- Lets a fitter find the zero of a robot's waist: a 10 mm gauge pin is dropped through the turning plate into this fixed part.
- Datum: waist axis, top of the fixed lid; x forward.
- Lid: two M5 threads at (147, -18) and (147, -42). Its edge is at x = 155.
- Turning plate: underside 135 mm up, with a 10 mm hole that stands over (130.5, -30) at zero.
- Room: the reducer and its ring fill a radius of 125 mm. A stop blade sweeps everything outside a radius of 150, from 40 mm up.
- Must fix the angle only, and not fight the waist's bearing.
- No load but the fitter's hand. 150 a year.

This is an angle bracket in a narrow gap. A 5 mm upright stands from x = 128 to 133 and is 42 wide. Its corners lie between radii of 128 and 143, clear of the ring inside and the blade outside.

It ends 124 mm up, 11 below the turning plate, so nothing rubs. The top has a notch 10 wide and 8 deep instead of a hole. The notch holds the pin sideways, which is the waist's angle, and leaves it free in and out.

The foot is 27 long and ends flush with the lid's edge. The inside bend radius is 8.5, which 5 mm S355 takes without cracking, and the screw heads just clear it. The holes begin less than 3 mm from the bend and would be drawn oval by it, so the strip is bent first and drilled afterwards.

The part in CadQuery (millimetres):

```python
"""Zero pointer. Its origin lies on the lid's top at (128, -30) from the waist axis, in the middle of the upright's inner face."""

import cadquery as cq

CLEAR = {4: 4.5, 5: 5.5, 6: 6.6, 8: 9, 10: 11, 12: 13.5}
ZERO_HOLE = 10  # the turning plate's hole, and the width of the notch under it
POINTER_W = 42
POINTER_H = 124
POINTER_FOOT = 27
POINTER_T = 5
POINTER_BEND, POINTER_SCREWS = 8.5, [(19, -12), (19, 12)]

outer_bend = POINTER_BEND + POINTER_T

pointer = (
    cq.Workplane("XZ")
    .moveTo(0, POINTER_H)
    .lineTo(0, outer_bend)
    .tangentArcPoint((outer_bend, 0), relative=False)
    .lineTo(POINTER_FOOT, 0)
    .lineTo(POINTER_FOOT, POINTER_T)
    .lineTo(POINTER_T + POINTER_BEND, POINTER_T)
    .tangentArcPoint((POINTER_T, POINTER_T + POINTER_BEND), relative=False)
    .lineTo(POINTER_T, POINTER_H)
    .close()
    .extrude(POINTER_W / 2, both=True)
)

pointer = (
    pointer.copyWorkplane(cq.Workplane("XY", origin=(0, 0, POINTER_T)))
    .pushPoints(POINTER_SCREWS)
    .hole(CLEAR[5], POINTER_T)
)

# takes the gauge pin
notch = (
    cq.Workplane("XY", origin=(0, 0, POINTER_H - 8))
    .box(2 * POINTER_T, ZERO_HOLE, 8, centered=(True, True, False))
)

result = pointer.cut(notch)
```
